- Levitated shaft of a pump rotor, 58,800 rpm; heights from its lower end.
- Top face at 160: carries an aluminium rotor with a 16.02 pilot, 7 long, one central M8 screw that reaches 16.4 below the face, and a 3 mm drive pin at radius 11.5, standing 8 proud.
- Rings shrunk on, bore and place: 19.6 at 37–65; 19.8 at 65–77; 20.2 at 93–105; 20.4 at 105–141. A magnet of bore 20.1 is bonded on at 77–93. Rings may be heated to 160 °C.
- Landing bearings: bore 30 at 148–155, and a pair of bore 15 at 20–30. Clearance 0.1 radially, 0.15 each way endwise.
- Thrust disc: bore 11, underside at 8.7, with its 17.5 boss ending at 19.85; clamped by an M10 × 1 nut, 8 high.
- A position probe faces the lower end.
- 1,000 a year; fore-vacuum, no lubricant.

Landings are dry, so the running surfaces must be hard. I turn the shaft from 42CrMo4, nitride it with the threads kept soft, and grind it.

- **Seats.** Rings go on from below, widest bore first, against the 29.8 head. Each seat is 0.2 larger than the one beneath, so a ring passes the lower seats freely. Interference is 0.02; at 160 °C a 20 mm steel bore opens 0.034. A 1 mm cone starts each seat.
- **Landing.** The head and the 14.8 neck give 0.1 clearance. The neck is 10.3 long for a 10 mm bearing pair, with a 17.5 shoulder above and the disc's boss below: 0.15 each way.
- **Rotor joint.** Chilled in dry ice, the pilot shrinks by about 0.036 and enters a 16 mm recess, 8 deep. Aluminium inside steel tightens with heat. The M8 thread starts in the recess floor, and the pin has a hole 6 deep beside it.
- **Lower end.** A 10.99 seat centres the disc; a relief groove ends the thread.
- **Undercuts.** In a plain corner the grinding wheel leaves a radius. At 0.2 it holds the disc's sharp-edged boss 0.16 off its shoulder, so the endwise play grows from 0.3 to 0.46, and it keeps the top ring off the head. So the corners at 19.85 and 141 each have an undercut 2 long, 0.2 deep in the seat and 0.1 deep in the face, where it reaches 0.5 out from the seat. I turn both before nitriding. The disc keeps 6.35 of its seat.

CAD program (FreeCAD, mm):

```python
"""Shaft, built with its lower end at z = 0. Constants in _Z and the rings' z count from the pump's floor, 22 below that end."""

import FreeCAD as App
import Part
from FreeCAD import Vector

PITCH = {2.5: 0.45, 3: 0.5, 4: 0.7, 5: 0.8, 8: 1.25}  # metric coarse threads
TAP = {"cooler": 7, "port": 9.5, "casing": 10, "column": 7.5, "block": 12.5, "cover": 9.5,  # thread depths
       "upper retainer": 6.5, "lower retainer": 4.5, "board": 6.5, "rotor": 11, "balance": 6}
EDGE = 0.5
SEAT_Z = 182
PILOT_D = 16
PILOT_ROOM = 8
INDEX_R = 11.5
INDEX_D = 3
INDEX_L = 14
INDEX_PROUD = 8
COLUMN_Z = 42
TOP_RACE, LOW_RACE, DROP_RADIAL, DROP_AXIAL = (30, 42, 7), (15, 24, 5), 0.1, 0.15
LOW_RACE_Z = COLUMN_Z
LOW_RETAINER_Z = LOW_RACE_Z + 2 * LOW_RACE[2]
DISC_BORE = 11
ABUTMENT_D = 17.5
SHAFT_Z, SHAFT_SHRINK, SEAT_STEP, SEAT_LEAD, HEAD_Z = 22, 0.02, 0.2, 1, 163
# rings as (z, h, bore)
LOWER_JOURNAL, LOWER_RING, MAGNET = (59, 28, 19.6), (87, 12, 19.8), (99, 16, 20)
UPPER_RING, UPPER_JOURNAL = (115, 12, 20.2), (127, 36, 20.4)
NUT_D, NUT_PITCH, THREAD_L, RELIEF_W, RELIEF_D = 10, 1, 9.5, 2, 8.4
UNDERCUT_L, UNDERCUT_DEPTH, UNDERCUT_W, UNDERCUT_RISE = 2, 0.2, 0.5, 0.1  # along and into the seat, along and into the face


def half_section(*corners):
    """The outline of a turned piece, as (diameter, height)."""
    points = [Vector(d / 2, 0, z) for d, z in corners]
    return Part.Face(Part.makePolygon(points + points[:1]))


def tapped(size, depth, position):
    down = Vector(0, 0, -1)
    thread = Part.makeCylinder(size / 2, depth, position, down)
    core = Part.makeCylinder((size - PITCH[size]) / 2, depth + 2 * PITCH[size], position, down)
    return thread.fuse(core)


def undercut(seat, face):
    """Room for the grinding wheel's radius, in the corner between a seat and the face above it."""
    start, height = Vector(0, 0, face - UNDERCUT_L), UNDERCUT_L + UNDERCUT_RISE
    outside = Part.makeCylinder(seat / 2 + UNDERCUT_W, height, start)
    return outside.cut(Part.makeCylinder(seat / 2 - UNDERCUT_DEPTH, height, start))


def shaft_profile(stock=0):
    """The ground outline of the shaft, as (diameter, height); each ring's seat begins with a cone."""
    low, high = LOW_RACE_Z - DROP_AXIAL, LOW_RETAINER_Z + DROP_AXIAL
    disc, neck, head = DISC_BORE - 0.01, LOW_RACE[0] - 2 * DROP_RADIAL, TOP_RACE[0] - 2 * DROP_RADIAL
    corners = [(disc, SHAFT_Z + THREAD_L + RELIEF_W), (disc, low), (neck, low), (neck, high),
               (ABUTMENT_D, high), (ABUTMENT_D, LOWER_JOURNAL[0])]
    for z, _, bore in (LOWER_JOURNAL, LOWER_RING, MAGNET, UPPER_RING, UPPER_JOURNAL):
        corners += [(bore + SHAFT_SHRINK - SEAT_STEP, z), (bore + SHAFT_SHRINK, z + SEAT_LEAD)]
    corners += [(UPPER_JOURNAL[2] + SHAFT_SHRINK, HEAD_Z), (head, HEAD_Z), (head, SEAT_Z)]
    return [(d + 2 * stock, z - SHAFT_Z) for d, z in corners]


stock = 0

top, recess, relief = SEAT_Z - SHAFT_Z + stock, PILOT_D - 2 * stock, THREAD_L + RELIEF_W
*outline, (head, _) = shaft_profile(stock)
floor, lead = SEAT_Z - SHAFT_Z - PILOT_ROOM, 0.7 * NUT_PITCH
section = half_section((0, 0), (NUT_D - 2 * lead, 0), (NUT_D, lead), (NUT_D, THREAD_L), (RELIEF_D, THREAD_L), (RELIEF_D, relief),
                       *outline, (head, top), (PILOT_D + 2 * (EDGE + stock), top), (recess, top - EDGE - 2 * stock),
                       (recess, floor), (0, floor))
shaft = section.revolve(Vector(0, 0, 0), Vector(0, 0, 1), 360)
# the thrust disc's boss and the top ring must sit flat on their faces
for seat, face in ((DISC_BORE - 0.01, LOW_RACE_Z - DROP_AXIAL), (UPPER_JOURNAL[2] + SHAFT_SHRINK, HEAD_Z)):
    shaft = shaft.cut(undercut(seat, face - SHAFT_Z))
shaft = shaft.cut(tapped(8, TAP["rotor"], Vector(0, 0, floor)))
shaft = shaft.cut(Part.makeCylinder(INDEX_D / 2, INDEX_L - INDEX_PROUD + stock, Vector(INDEX_R, 0, top), Vector(0, 0, -1)))

result = shaft
Part.show(result)
```
